The visible vase on a walking robot. It holds a glass tube with one orchid, and is looked at from close by.

Datum: the plate that it stands on, z 0; x forward from the robot's centre.
- Round-bottomed tube, 18 mm across and 195 long, leaning 19.5 degrees forward. The mouth's centre is at x -1.3, z 194.5.
- The tube stands in a soft cup, 20.4 across when free, to be squeezed into place; its floor is 2.5 thick. The tube's rim lies 0.5 below the mouth. At the mouth a soft ring surrounds it, 20.1 across, with a bead of 21 from 2.6 to 4.9 below the mouth.
- The plate has 3.4 mm holes at (-40, ±6.5) and (-22, ±6.5), reached from below.
- Attendants raise the tube with finger and thumb near its lower end.
- An elbow pushes the mouth with 10 N from any side.
- Every gram rides on the legs. Water may run down it.
- 12 a year.

The push bends the vase most at its foot, so the side view tapers from 68.5 mm at the base to 24 at the mouth. Sideways, 10 N x 195 mm over screws 13 mm apart is 150 N a pair, or 75 N a screw; each grips 6.5 mm of thread in solid metal.

Twelve a year suit milling from 6061 bar, which resists water and needs no casting pattern. The 20 mm bore, 198 deep, is drilled first, while the bar is solid, since a drill would wander where windows break in. A 21.2 mm groove below the mouth takes the ring's bead.

Three windows in each broad side save weight and show the glass; the lowest admits finger and thumb. Their corners have 2.1 mm radii for a 4 mm cutter. Behind them an undercutting tool clears rooms that reach up to 3.7 mm past the edges and leave side walls of 2.5 mm. Slots 8 mm wide open the narrow faces. The webs between rooms are thin, and need gentle cuts. Milling leaves sharp edges where finger and thumb reach in, so the windows' outer edges have 0.4 mm chamfers. Their inner edges are drawn sharp: after milling, each is broken by 0.3 to 0.5 mm with a hooked hand scraper, which reaches them through the windows.

The part in build123d (millimetres):

```python
"""Vase frame."""

import math
from build123d import *

FAR = 300  # well beyond the part
VASE_W = 24
VASE_BEVEL = 4.8
MOUTH, TUBE_LEAN, FRONT_LEAN = (-1.3, 194.5), 19.5, 7.3
BORE_D, BORE_DEPTH, BORE_LEAD_IN, VASE_WALL, VASE_FLOOR = 20, 198, 1, 2.5, 13.5
VASE_WINDOWS = ([(-7.5, 186), (-1, 184), (-6.5, 128), (-22, 129.5), (-26, 134)],
                [(-31, 121.5), (-13, 119.5), (-9.2, 115), (-14, 73), (-48.5, 77)],
                [(-51.5, 68.5), (-25.5, 65), (-17, 55), (-22, VASE_FLOOR), (-61.5, VASE_FLOOR), (-68, 22)])
VASE_R, ROOM_R, ROOM_REACH, ROOM_WALL = 2.1, 6.35, 3.7, 4.5
VASE_SLOT_W, FRONT_SLOTS, REAR_SLOTS = 8, ((14, 88), (99, 180)), ((23, 100), (111, 198))
FRONT_SLOT_DEPTH, REAR_SLOT_DEPTH = 12, 6
VASE_SCREWS, VASE_THREAD, VASE_DRILL = [(x, y) for x in (-40, -22) for y in (-6.5, 6.5)], 8, 10  # over the plate's holes
GROOVE_D = 21.2
GROOVE_TOP = 2.5
GROOVE_W = 2.5
EDGE_BREAK = 0.4  # on the windows' outer edges, since fingers reach in


def polar(origin, length, angle):
    return origin[0] + length * math.cos(math.radians(angle)), origin[1] + length * math.sin(math.radians(angle))


def outline(corners, r=0):
    """A closed outline. A corner is (x, y), rounded by r, or (x, y, radius)."""
    with BuildSketch() as sketch:
        with BuildLine():
            Polyline(*[c[:2] for c in corners], close=True)
        make_face()
        for x, y, radius in ((*c, r)[:3] for c in corners):
            if radius:
                fillet(sketch.vertices().sort_by_distance((x, y, 0))[0], radius)
    return sketch.sketch


def rectangle(x0, x1, y0, y1):
    return [(x0, y0), (x1, y0), (x1, y1), (x0, y1)]


def span(*limits):
    return outline(rectangle(*limits))


UP, DOWN = (Align.CENTER, Align.CENTER, Align.MIN), (Align.CENTER, Align.CENTER, Align.MAX)
MOUTH_REAR, MOUTH_FRONT = polar(MOUTH, -VASE_W / 2, -TUBE_LEAN), polar(MOUTH, VASE_W / 2, -TUBE_LEAN)
BASE_REAR = (MOUTH_REAR[0] - MOUTH_REAR[1] * math.tan(math.radians(TUBE_LEAN)), 0)
BASE_FRONT = (MOUTH_FRONT[0] - MOUTH_FRONT[1] * math.tan(math.radians(FRONT_LEAN)), 0)
VASE_SIDE = [BASE_REAR, BASE_FRONT, MOUTH_FRONT, MOUTH_REAR]
TUBE_AXIS = Pos(MOUTH[0], 0, MOUTH[1]) * Rot(0, TUBE_LEAN, 0)
FRONT_FACE = Plane(origin=(BASE_FRONT[0], 0, 0), x_dir=Vector(0, 0, 1).rotate(Axis.Y, FRONT_LEAN), z_dir=Vector(1, 0, 0).rotate(Axis.Y, FRONT_LEAN))
REAR_FACE = Plane(origin=(BASE_REAR[0], 0, 0), x_dir=Vector(0, 0, 1).rotate(Axis.Y, TUBE_LEAN), z_dir=Vector(-1, 0, 0).rotate(Axis.Y, TUBE_LEAN))


def room_core(window):
    """The room behind a window is all that lies within ROOM_R of this outline."""
    with BuildSketch() as limit:
        add(outline(VASE_SIDE))
        offset(amount=-ROOM_WALL - ROOM_R, kind=Kind.INTERSECTION)
        add(span(-FAR, FAR, VASE_FLOOR + ROOM_R, FAR), mode=Mode.INTERSECT)
    with BuildSketch() as core:
        add(outline(window))
        offset(amount=ROOM_REACH - ROOM_R, kind=Kind.INTERSECTION)
        add(limit.sketch, mode=Mode.INTERSECT)
    return core.sketch


with BuildPart() as vase:
    with BuildSketch(Plane.XZ):
        add(outline(VASE_SIDE))
    extrude(amount=VASE_W / 2, both=True)
    chamfer(vase.edges().sort_by(SortBy.LENGTH)[-4:], VASE_BEVEL)
    with Locations(TUBE_AXIS):
        CounterSinkHole(BORE_D / 2, BORE_D / 2 + BORE_LEAD_IN, BORE_DEPTH, 90)
        with Locations((0, 0, -GROOVE_TOP)):
            Cylinder(GROOVE_D / 2, GROOVE_W, align=DOWN, mode=Mode.SUBTRACT)
    for window in VASE_WINDOWS:
        with BuildSketch(Plane.XZ):
            add(outline(window, VASE_R))
        extrude(amount=VASE_W, both=True, mode=Mode.SUBTRACT)
        with BuildSketch(Plane.XZ):
            add(room_core(window))
            offset(amount=ROOM_R)
        extrude(amount=VASE_W / 2 - VASE_WALL, both=True, mode=Mode.SUBTRACT)
    # The windows' inner edges are broken by 0.3 to 0.5 by hand; drawn sharp
    by_side = vase.faces().sort_by(Axis.Y)
    chamfer([edge for side in (by_side[0], by_side[-1]) for wire in side.inner_wires() for edge in wire.edges()], EDGE_BREAK)
    for face, slots, depth in ((FRONT_FACE, FRONT_SLOTS, FRONT_SLOT_DEPTH), (REAR_FACE, REAR_SLOTS, REAR_SLOT_DEPTH)):
        with BuildSketch(face):
            for low, high in slots:
                with Locations(((low + high) / 2, 0)):
                    RectangleRounded(high - low, VASE_SLOT_W, VASE_R)
        extrude(amount=-depth, mode=Mode.SUBTRACT)
    with Locations(*VASE_SCREWS):
        Cylinder(3 / 2, VASE_THREAD, align=UP, mode=Mode.SUBTRACT)
        Cylinder(2.5 / 2, VASE_DRILL, align=UP, mode=Mode.SUBTRACT)

result = vase.part
```
